Each rear wheel of a hand-steered site machine turns on a fixed axle with two sealed 6206 bearings (30 x 62 x 16 mm, static rating 11 kN), and this piece joins wheel and bearings; 120 a year. From its inner end, which must run clear of the axle's shoulder, the wheel's middle plane lies 43 mm out and its mounting face 68 mm out, and the axle's end cap leaves 80 mm in all. The wheel disc centres on a 72.2 mm bore, is flat to 144 mm across, and takes four M12 x 20 bolts on a 100 mm circle; on rough ground one wheel may carry 8.5 kN.

The bearings should stand as far apart as the 80 mm allow, with the wheel between them. I put one at each end, so their middles are 64 apart. The wheel's load falls 35 from the inner one, and the outer bearing takes 8.5 × 35 / 64 = 4.6 kN, well under its rating.

The hub is turned from S355 bar and zinc plated. Both seats are 16 deep and 0.02 under 62, because the outer rings turn under a standing load and must not creep. A 56 bore between them leaves a 3 mm shoulder for each ring.

The flange is 130 across and 14 thick, inside the flat of the disc, with four M12 threads right through. Ahead of it a 72 spigot, 12 long with a chamfer, centres the wheel before the bolts go in. Behind it the body is 76 across, which leaves 7 mm of wall over the inner bearing.

The part in FreeCAD (millimetres):

```python
"""Rear hub."""

import FreeCAD as App
import Part
from FreeCAD import Vector

RING_GRIP = 0.02
REAR_TRACK = 153
REAR_DISC = 25
WHEEL_PCD, WHEEL_SPIGOT, HUB_FLANGE, HUB_FLANGE_T = 100, 72, 130, 14
WHEEL_BOLTS = [(x * WHEEL_PCD / 2, y * WHEEL_PCD / 2) for x, y in ((1, 0), (0, 1), (-1, 0), (0, -1))]
HUB_IN = 110
HUB_L = 80
WHEEL_BEARING = (30, 62, 16)


def turned(*profile):
    points = [Vector(r, 0, z) for r, z in profile]
    face = Part.Face(Part.makePolygon(points + points[:1]))
    return face.revolve(Vector(0, 0, 0), Vector(0, 0, 1), 360)


def holes(d, *places):
    return [Part.makeCylinder(d / 2, HUB_L, Vector(x, y, 0)) for x, y in places]


seat, deep, face, spigot = (WHEEL_BEARING[1] - RING_GRIP) / 2, WHEEL_BEARING[2], REAR_TRACK + REAR_DISC - HUB_IN, WHEEL_SPIGOT / 2
hub = turned((seat + 0.5, 0), (spigot + 2, 0), (spigot + 2, face - HUB_FLANGE_T), (HUB_FLANGE / 2, face - HUB_FLANGE_T), (HUB_FLANGE / 2, face), (spigot, face), (spigot, HUB_L - 1), (spigot - 1, HUB_L),
             (seat + 0.5, HUB_L), (seat, HUB_L - 0.5), (seat, HUB_L - deep), (seat - 3, HUB_L - deep), (seat - 3, deep), (seat, deep), (seat, 0.5))
hub = hub.cut(holes(12, *WHEEL_BOLTS))

result = hub
Part.show(result)
```
